Boots and hands will knock the foot guard at the nose of this one-seat aircraft. Design the piece that backs up the guard's front joint.

The datum is at the lower front corner of the side frame: the point where the centre lines of its toe rail and nose post cross, carried out square to the upright outer face. From there the toe rail, 45 mm deep, runs rearward and down at 32° for 239 mm. A nose post goes up from the same corner. The guard is a 30 mm square tube. It leaves the face 12 mm behind and 30 mm above the datum, and heads 126 mm back, 89 mm outboard and 78 mm up to its first bend. A 35 mm leg tube meets the face 218 mm behind and 122 mm below the datum, and its weld must stay accessible.

All the tubes are 6061 aluminium. There is no rated load beyond knocks and handling. We make 40 a year, for both sides.

A guard tube welded only at its end puts every knock into that one weld. This web gives it a second hold, on the toe rail.

It is a flat 3 mm plate of 5052, laser-cut and welded. The foot runs about 197 mm along the rail's outer face and stops some 26 mm short of the leg, so a torch can still get round that joint. From the foot the plate leans outward at about 25° to meet the guard, and a tongue follows the guard for roughly 110 mm.

The free edge between foot and tongue is hollow, with a 34 mm radius. That saves metal in the middle and avoids a sharp inner corner. The plate's free rear corner stands about 19 mm off the rail, where a square one could cut a hand or a shin. It is rounded to 10 mm, and the free edges are broken by 0.5 mm after cutting. The ends are cut to the outlines of the tubes they meet. With no bends, one shape serves left and right when turned over.

The model, in build123d:

```python
"""Nose web, left side, laid flat: x runs rearward along the foot, y from the foot toward the guard, z through the plate.

Its point (0, 0, 1.5) lies on the side frame's outer face, 12 mm ahead of and 2 mm below the brief's datum.
The layout points below are in aircraft coordinates: x rearward, left at -y, z up. The datum is (-668, -145, 242) there.
"""

import math
from dataclasses import dataclass, replace
from itertools import combinations
from build123d import *

X, Y, Z = Vector(1, 0, 0), Vector(0, 1, 0), Vector(0, 0, 1)
KEEL = (35, 45, 2)
STRUT = (30, 30, 2)
SILL = (*KEEL[:2], 3)  # heavier, for the rails that the legs are welded to
PLATE = 3
ROOF_Z = 880  # underside of the roof
SIDE = 145  # outer face of the side frames
SIDE_Y = -(SIDE - KEEL[0] / 2)
BROW, NOSE_TOP, NOSE, TOE, KNEE, HIP, NECK = (Vector(x, SIDE_Y, z) for x, z in (
    (-380, 765), (-684, 480), (-668, 242), (-466, 114), (-1, 261), (336, 143), (840, ROOF_Z)))
GUARD = [Vector(-656, -SIDE, 272), Vector(-530, -234, 350), Vector(-338, -240, 417), Vector(-195, -280, 308),
         Vector(-38, -280, 356), Vector(400, -280, 352), Vector(464, -SIDE, 335)]
RIVET_NUT_D = 6
NOSE_SCREWS = (18, 218)


def across(p):
    """The same point or direction on the other side."""
    return Vector(p.X, -p.Y, p.Z)


def other_side(plane, flip=1):
    """Where the right-hand piece lies; flip = -1 turns it over."""
    return Plane(across(plane.origin), x_dir=across(plane.x_dir), z_dir=across(plane.z_dir) * flip)


def meet(a, b, plane):
    """Where the line from a to b passes through a plane."""
    return a + (b - a) * ((plane.origin - a).dot(plane.z_dir) / (b - a).dot(plane.z_dir))


def mitre(a, b, c):
    """The cut that halves the corner at b."""
    return Plane(b, z_dir=(b - a).normalized() + (c - b).normalized())


def reflected(v, plane):
    return v - plane.z_dir * (2 * v.dot(plane.z_dir))


def outline(*corners):
    """A face through corners (x, y) or (x, y, radius)."""
    face = Face(Wire.make_polygon([c[:2] for c in corners]))
    for x, y, *radius in corners:
        if radius:
            face = face.fillet_2d(radius[0], [face.vertices().sort_by_distance((x, y, 0))[0]])
    return face if face.normal_at().Z > 0 else -face


def hull(points):
    """The convex outline round points in a plane."""
    def chain(row):
        out = []
        for p in row:
            while len(out) > 1 and (out[-1][0] - out[-2][0]) * (p[1] - out[-2][1]) - (out[-1][1] - out[-2][1]) * (p[0] - out[-2][0]) < 1e-3:
                out.pop()
            out.append(p)
        return out[:-1]
    row = sorted({(round(x, 5), round(y, 5)) for x, y in points})
    return chain(row) + chain(row[::-1])


FACES = {"top": Z, "bottom": -Z, "left": Y, "right": -Y}


@dataclass
class Tube:
    """A length of box section along its own x."""
    section: tuple
    plane: Plane
    length: float
    cuts: list  # normals of the two ends
    holes: tuple = ()  # face, along, across, diameter
    ways: tuple = ()  # milled cable ways: face, from, to, wide
    cope: tuple = ()  # axis of the leg that the end is notched for

    def at(self, x, y=0, z=0):
        return self.plane.from_local_coords((x, y, z))

    def own_face(self, name):
        normal = FACES[name]
        return Plane(normal * (self.section[abs(normal.Z) > 0] / 2), x_dir=X, z_dir=normal)

    def face(self, name):
        own = self.own_face(name)
        return Plane(self.at(*own.origin), x_dir=self.plane.x_dir, z_dir=self.at(*own.z_dir) - self.plane.origin)

    def corners(self):
        w, h = self.section[0] / 2, self.section[1] / 2
        return [self.at(x - (n.Y * y + n.Z * z) / n.X, y, z) for x, n in zip((0, self.length), self.cuts) for y in (-w, w) for z in (-h, h)]

    def pair(self, flip=1):
        return [self.plane.location, other_side(self.plane, flip).location]


def tube(section, a, b, start, end, up=Z, coped=None):
    """The tube on the line from a to b, between two cutting planes."""
    a, b = meet(a, b, start), meet(a, b, end)
    way = (b - a).normalized()
    plane = Plane(a, x_dir=way, z_dir=up - way * up.dot(way))
    own = lambda v: plane.to_local_coords(a + v)
    cuts = [own(cut.z_dir * math.copysign(1, cut.z_dir.dot(way))) for cut in (start, end)]
    return Tube(section, plane, (b - a).length, cuts, cope=(Vector((b - a).length, 0, 0), own(coped)) if coped else ())


@dataclass
class Blank:
    thickness: float
    face: Face
    flanges: tuple = ()


def pierced(face, slots=(), holes=(), d=0):
    with BuildSketch() as sketch:
        add(face)
        if slots:
            add(list(slots), mode=Mode.SUBTRACT)
        if holes:
            with Locations(*holes):
                Circle(d / 2, mode=Mode.SUBTRACT)
    return sketch.faces().sort_by(SortBy.AREA)[-1]


def web(plane, tubes, corners, slots=()):
    """A gusset that lies about a plane and is trimmed to the tubes that it is welded between."""
    feet = []
    for t in tubes:
        points = [plane.to_local_coords(p) for p in t.corners()]
        inside = [p for p in points if abs(p.Z) <= PLATE / 2]
        inside += [p + (q - p) * ((z - p.Z) / (q.Z - p.Z)) for p, q in combinations(points, 2) for z in (-PLATE / 2, PLATE / 2) if (p.Z - z) * (q.Z - z) < 0]
        feet.append(outline(*hull((p.X, p.Y) for p in inside)))
    return Blank(PLATE, pierced(outline(*corners), [*feet, *slots]))


def web_plane(origin, along, toward):
    return Plane(origin, x_dir=along - origin, z_dir=(along - origin).cross(toward - origin))


OUTSIDE = Plane((0, -SIDE, 0), z_dir=-Y)
NOSE_POST = tube(KEEL, NOSE, NOSE_TOP, mitre(TOE, NOSE, NOSE_TOP), mitre(NOSE, NOSE_TOP, BROW), up=-X)
TOE_RAIL = tube(SILL, NOSE, TOE, mitre(NOSE_TOP, NOSE, TOE), mitre(NOSE, TOE, KNEE))
NOSE_POST = replace(NOSE_POST, holes=tuple(("top", x, 0, RIVET_NUT_D) for x in NOSE_SCREWS))
JOINTS = [OUTSIDE, *(mitre(*GUARD[k - 1:k + 2]) for k in range(1, 6)), OUTSIDE]
JOINTS[4] = Plane(GUARD[4], z_dir=Vector(6, 0, -5))  # the armrest is deeper than the guard, so their joint leans
KNEE_GUARD = tube(STRUT, *GUARD[3:5], *JOINTS[3:5])
SHIN_GUARD = tube(STRUT, *GUARD[2:4], *JOINTS[2:4], up=reflected(KNEE_GUARD.plane.z_dir, JOINTS[3]))
FOOT_GUARD = tube(STRUT, *GUARD[1:3], *JOINTS[1:3], up=reflected(SHIN_GUARD.plane.z_dir, JOINTS[2]))
NOSE_GUARD = tube(STRUT, *GUARD[0:2], *JOINTS[0:2], up=reflected(FOOT_GUARD.plane.z_dir, JOINTS[1]))
NOSE_WEB = web_plane(Vector(-680, -SIDE, 240), Vector(-466, -SIDE, 105), Vector(-585, -195, 305))


def nose_web_blank():
    """Its free edges are broken by 0.5 after cutting"""
    return web(NOSE_WEB, [TOE_RAIL, NOSE_GUARD, NOSE_POST], [(22, -4), (215, -4), (215, 44, 10), (70, 52, 34), (60, 120), (45, 120), (6, 24)])


blank = nose_web_blank()

t, flats, bends = blank.thickness, [], []

def walk(leaf, place):
    flats.append(place * Solid.extrude(leaf.face, Z * t))
    for flange in leaf.flanges:
        axis_z = 2 * t if flange.angle > 0 else -t
        edge = Face(Wire.make_polygon([(0, 0, 0), (flange.length, 0, 0), (flange.length, 0, t), (0, 0, t)]))
        bends.append(place * flange.root * Solid.revolve(edge, abs(flange.angle), Axis((0, 0, axis_z), X * flange.angle)))
        walk(flange, place * flange.root * Pos(0, 0, axis_z) * Rot(flange.angle, 0, 0) * Pos(0, 0, -axis_z))

walk(blank, Location())
with BuildPart() as part:
    add(flats + bends)

result = part.part
```
